At each end of a stator tooth the winding wire has to turn round a steel edge. This part keeps it off the steel and in its place, on a 200 V motor, next to a hot winding that is later varnished.

Work from the stack's end face and the motor axis. The tooth is 11 mm wide, with its slot floor at radius 53 mm. There is a 2.1 mm hole on the tooth's middle at radius 53.7 mm. Slot film, 0.25 mm thick, lies on both flanks and on the slot floor. From radius 42.35 mm outward it runs 2.5 mm past the end face; nearer the axis it ends flush with the stack. The coil is 1.3 mm wire in five layers, 6.3 mm thick in all, between radii 42.25 and 52.75 mm; its three lowest layers run almost the full width, the fourth stops at about 43.7 mm.

At one end of the motor a circuit board lies 11.5 mm above the stack. Neighbouring teeth stand at 30°, and the rotor bore is 78 mm. Quantity: 288,000 a year.

I mould it in flame-retardant PBT with 30 % glass, which stays stiff under winding tension and beside hot copper. It parts at the face that lies on the stack.

A saddle 10.9 mm wide fits between the two films, so they lap over its sides and leave no bare edge. It is 4 mm high. Its top edges are rounded by 1.5 mm, starting just where the film ends, so the wire bends gently. I hollow it from below to a 1.4 mm roof, to thin the walls and lessen sink marks. At the feet of the inner and outer cheeks the plastic stays 2.4 and 3.3 mm thick; a slight sink there does no harm.

Two cheeks hold the coil. The inner one is 10 mm high, above the 9.1 mm that the fourth layer reaches. The outer one is 11.5 mm high, so it clears the full coil at 10.3 mm and also carries the circuit board. Both taper slightly for release.

A tapered peg, 1.9 mm at its root, sets the part on the stack until the varnish bonds it.

The model, in OpenSCAD:

```openscad
// Insulator. A saddle over the tooth's end, between an inner and an outer cheek; a peg sets it on the stack, and the liners lap over it.

$fn = 96;
eps = 0.01;

CORE_DRAFT = 2;
TOOTH_W = 11;
SLOT_BOTTOM = 53;
PEG_AT = 53.7;
PEG_D = 2;
PEG_L = 2.5;
LINER_T = 0.25;
LINER_LAP = 2.5;
INSULATOR_H = 11.5;
INSULATOR_WALL = 1.4;
SADDLE_H = 4;
SADDLE_W = TOOTH_W - 0.1;
SADDLE_R = SADDLE_H - LINER_LAP;
INNER_CHEEK_W = 19;
OUTER_CHEEK_W = 22;
WIRE_PITCH = 1.4;
LAYERS = [7, 7, 7, 6, 4];
COIL_OUT = SLOT_BOTTOM - LINER_T;
COIL_IN = COIL_OUT - (LAYERS[0] + 0.5) * WIRE_PITCH;  // every second layer is set off by half a wire

back = SLOT_BOTTOM + 0.05;
half = SADDLE_W / 2;

// Hull of one child set at the four corners of a rectangle, r in from its sides.
module corners(l, w, r) {
    hull()
        for (x = [-1, 1], y = [-1, 1])
            translate([x * (l / 2 - r), y * (w / 2 - r), 0])
                children();
}

// An upright wall with rounded corners, drafted on all sides.
module cheek(l, w, h, r = 0.5, taper = 0.6) {
    corners(l, w, r)
        cylinder(h = h, r1 = r, r2 = r - h * tan(taper));
}

module saddle() {
    translate([COIL_IN - 0.5, 0, 0])
        rotate([90, 0, 90])
            linear_extrude(back - COIL_IN + 1)
                hull() {
                    translate([-half, 0])
                        square([SADDLE_W, SADDLE_H - SADDLE_R]);
                    for (side = [-1, 1])
                        translate([side * (half - SADDLE_R), SADDLE_H - SADDLE_R])
                            circle(SADDLE_R);
                }
}

module peg() {
    translate([PEG_AT, 0, -PEG_L])
        cylinder(h = PEG_L, r1 = PEG_D / 2 - 0.15, r2 = PEG_D / 2 - 0.05);
    // root, inside the outer cheek and the saddle
    translate([PEG_AT, 0, -eps])
        cylinder(h = 1, r = PEG_D / 2 - 0.05 - eps);
}

// The hollow under the saddle, drafted, with a fillet around its ceiling.
module hollow(l, w, h, r = 1, fillet = 0.5) {
    arc_x = r - (h - fillet) * tan(CORE_DRAFT) - fillet / cos(CORE_DRAFT);
    steps = 24;
    corners(l, w, r)
        rotate_extrude()
            polygon(concat(
                [[0, -eps], [r + eps * tan(CORE_DRAFT), -eps]],
                [for (i = [0:steps])
                    let (a = CORE_DRAFT + (90 - CORE_DRAFT) * i / steps)
                    [arc_x + fillet * cos(a), h - fillet + fillet * sin(a)]],
                [[0, h]]
            ));
}

difference() {
    union() {
        saddle();
        translate([COIL_IN - INSULATOR_WALL / 2, 0, 0])
            cheek(INSULATOR_WALL, INNER_CHEEK_W, INSULATOR_H - 1.5);
        translate([back + 1, 0, 0])
            cheek(2, OUTER_CHEEK_W, INSULATOR_H);
        peg();
    }
    translate([(COIL_IN + COIL_OUT) / 2, 0, 0])
        hollow(COIL_OUT - COIL_IN - 2, SADDLE_W - 3, SADDLE_H - INSULATOR_WALL);
}
```
